- Covers a field of sound-absorbing foam on a generator canopy's wall or roof. It must let sound in and keep the foam from being torn or blown out.
- Datum: the field's centre. The foam is 540 wide, 1,210 long and 50 thick, glued to the skin, with both ends exposed.
- Two rails of the same length flank it. Their faces are level with the foam and lie 270 to 290 from the centre. Rivets of 4 mm, with 7 mm heads, sit at 282, at mid-length and 565 either way.
- On the walls a foam strip 10 wide presses on the cover, 271 from the centre along its whole length. It holds back hot air, so nothing may leak past beneath it.
- Cooling air at up to about 60 °C, damp, with engine vibration.
- Four fields a set make 800 a year. There is no money for large press dies.

Sound has to pass and foam has to stay, so the sheet is pierced: 7 x 16 holes of 40 mm at 70 pitch. That opens 112 x 1,257 / (580 x 1,214) = 20% of the face, and the 30 mm lands between holes hold the slab back.

The holes stop 230 from the centre. The sealing strip therefore lies on plain metal, from 266 to 276, and just misses the rivet heads, which begin at 278.5.

Both ends fold back towards the skin to cover the foam's cut ends. They stand 1,212 apart inside, 1 mm clear of the slab at each end, and stop 4 mm short of the skin so that they cannot hold the cover off its rails.

The cover carries almost nothing, so 0.8 mm is enough. Galvanised DX51D resists the damp without paint. Laser and brake make the piece without a die, and six rivets hold it.

CAD program (CadQuery, mm):

```python
"""Panel liner."""

import cadquery as cq

BEND_RADIUS = {0.8: 1, 1.5: 1.5, 2: 2, 3: 3, 4: 5, 5: 6, 6: 8, 8: 10, 10: 12}  # inside, by thickness
RIVET_HOLE = 4.2
LINER_T = 0.8
LINER_FLANGE = 20
LINER_HOLE = 40
LINER_PITCH = 70
LINER_LIP = 46
LINER_EDGE = 8
LINING_L = 1210
PANEL_LINING = 580


def bend_zone(t):
    return BEND_RADIUS[t] + t


width = PANEL_LINING
length = LINING_L
edge = LINER_EDGE
height = length + 2 * bend_zone(LINER_T)

columns, rows = (int((size - 2 * margin) // LINER_PITCH) for size, margin in ((width, 2 * edge), (length, LINER_FLANGE)))

inside = (
    cq.Workplane("XY", origin=(0, -LINER_LIP, 0))
    .box(width, LINER_LIP, height - 2 * LINER_T, centered=(True, False, True))
    .faces(">Y").edges("|X").fillet(BEND_RADIUS[LINER_T])
)
liner = (
    cq.Workplane("XY", origin=(0, -LINER_LIP, 0))
    .box(width, LINER_LIP + LINER_T, height, centered=(True, False, True))
    .faces(">Y").edges("|X").fillet(bend_zone(LINER_T))
    .cut(inside)
)

web = cq.Workplane("XZ", origin=(0, LINER_T, 0))
liner = (
    liner.copyWorkplane(web)
    .rarray(width - 2 * edge, length / 2 - 2 * LINER_FLANGE, 2, 3)
    .circle(RIVET_HOLE / 2)
    .cutThruAll()
)
liner = (
    liner.copyWorkplane(web)
    .rarray(LINER_PITCH, LINER_PITCH, columns, rows)
    .circle(LINER_HOLE / 2)
    .cutThruAll()
)

result = liner
```
